This is the wrist of a parallel robot: it hangs a platform from two rods. Four a year, used indoors.

Datum: midway between two nylon balls of 10.88 mm, whose centres are 42 mm apart along z. Springs press each ball inward with 14 N. A stall adds up to 45 N across at each, and the balls mustn't wedge out. The rods sway up to 40° sideways, with their near surface 5 mm outside the ball's centre.

The platform's flat face is at y = 10. On the y axis it has a 5.5 mm hole for an M5 stud, and the stud's inner end reaches the datum. Two 2 mm dowels, at z = -4.8 and +4.8, enter your part by 5 mm. The ball line must stay square to its limb however the stud is loaded, or the platform will tilt. A round tool flange of 70 mm sits at the platform's centre, 52 mm inward of your datum.

The block is both a bearing for two balls and a square mount for them. Acetal runs well against nylon, and the loads are small. I turn barrels and cups from bar, then mill the square and the stem.

Each cup is a full half sphere of 11 mm, so the 42 mm length ends at the ball centres and a cross load meets a straight wall. A 4 mm pocket behind each cup keeps grease. The barrels are 14 mm in diameter; at 40° of sway their chamfered rims still clear the rod by about 0.7 mm.

The middle is 16 mm square and 18 long, which leaves 9 mm to the tool's flange. A 14 mm round stem stands 2 mm above it and meets the platform at y = 10. The M5 thread is 11.5 deep, enough for the stud's 10 mm. The two dowel holes lie either side of it on the ball line and stop the block from turning about the stud.

The part in build123d (millimetres):

```python
"""T-block. The barrels lie along z, and the stem points to +y."""

from build123d import *

TAP_DRILL = {2.5: 2.05, 3: 2.5, 4: 3.3, 5: 4.2}
EDGE = 0.3  # lead-in and edge break
BALL_D = 11
BALL_SPAN = 42
CUP_RELIEF_D = 4
CUP_RELIEF_DEPTH = 7.5
BAR_L = BALL_SPAN
BLOCK_SQUARE, BLOCK_L, BARREL_D = 16, 18, 14
BLOCK_R, BLOCK_TAPER = 12.5, 3  # the turned cones that round the square's corners
STEM_D, STEM_TOP = 14, 10
STUD_TAP_DEPTH = 11.5
STUD_DRILL_DEPTH = 14
BLOCK_DOWEL_D, BLOCK_DOWEL_L, BLOCK_DOWEL_SPAN = 2, 10, 9.6  # two keep the ball line square to its limb
BLOCK_DOWELS = (-BLOCK_DOWEL_SPAN / 2, BLOCK_DOWEL_SPAN / 2)
TOP = (Align.CENTER, Align.CENTER, Align.MAX)


def drilled(plane, d, drill_depth, tap_depth):
    """A blind tapped hole that runs from the plane's origin against its normal."""
    core = TAP_DRILL[d] / 2
    with BuildPart(mode=Mode.PRIVATE) as hole:
        with BuildSketch(Plane(plane.origin, plane.x_dir, -plane.y_dir)):
            Polygon((0, 0), (0, -drill_depth - 0.6 * core), (core, -drill_depth), (core, -tap_depth), (d / 2, -tap_depth), (d / 2, 0), align=None)
        revolve(axis=Axis(plane.origin, plane.z_dir))
    return hole.part


def cup():
    """The room of one ball seat, with its grease pocket, in the upper end of a bar along z."""
    with BuildPart(mode=Mode.PRIVATE) as room:
        with Locations((0, 0, BALL_SPAN / 2)):
            Sphere(BALL_D / 2)
        with Locations((0, 0, BAR_L / 2)):
            Cylinder(CUP_RELIEF_D / 2, CUP_RELIEF_DEPTH, align=TOP)
        with Locations((0, 0, BAR_L / 2 - CUP_RELIEF_DEPTH)):
            Cone(0, CUP_RELIEF_D / 2, 0.3 * CUP_RELIEF_D, align=TOP)
    return room.part


half = BLOCK_SQUARE / 2
with BuildPart() as block:
    with BuildSketch(Plane.XZ):
        Polygon((0, 0), (BLOCK_R, 0), (BLOCK_R, BLOCK_L / 2 - BLOCK_TAPER), (half, BLOCK_L / 2), (BARREL_D / 2, BLOCK_L / 2), (BARREL_D / 2, BAR_L / 2 - EDGE), (BARREL_D / 2 - EDGE, BAR_L / 2), (0, BAR_L / 2), align=None)
        mirror(about=Plane.XZ)
    revolve(axis=Axis.Z)
    Box(BLOCK_SQUARE, BLOCK_SQUARE, 2 * BAR_L, mode=Mode.INTERSECT)
    with BuildSketch(Plane.ZX.offset(half / 2)):
        Circle(STEM_D / 2)
    extrude(amount=STEM_TOP - half / 2)
    with Locations(Rot(0, 0, 0), Rot(180, 0, 0)):
        add(cup(), mode=Mode.SUBTRACT)
    add(drilled(Plane.ZX.offset(STEM_TOP), 5, STUD_DRILL_DEPTH, STUD_TAP_DEPTH), mode=Mode.SUBTRACT)
    with Locations(*[Plane.ZX.offset(STEM_TOP) * Pos(z, 0) for z in BLOCK_DOWELS]):
        Hole(BLOCK_DOWEL_D / 2, BLOCK_DOWEL_L / 2)

result = block.part
```
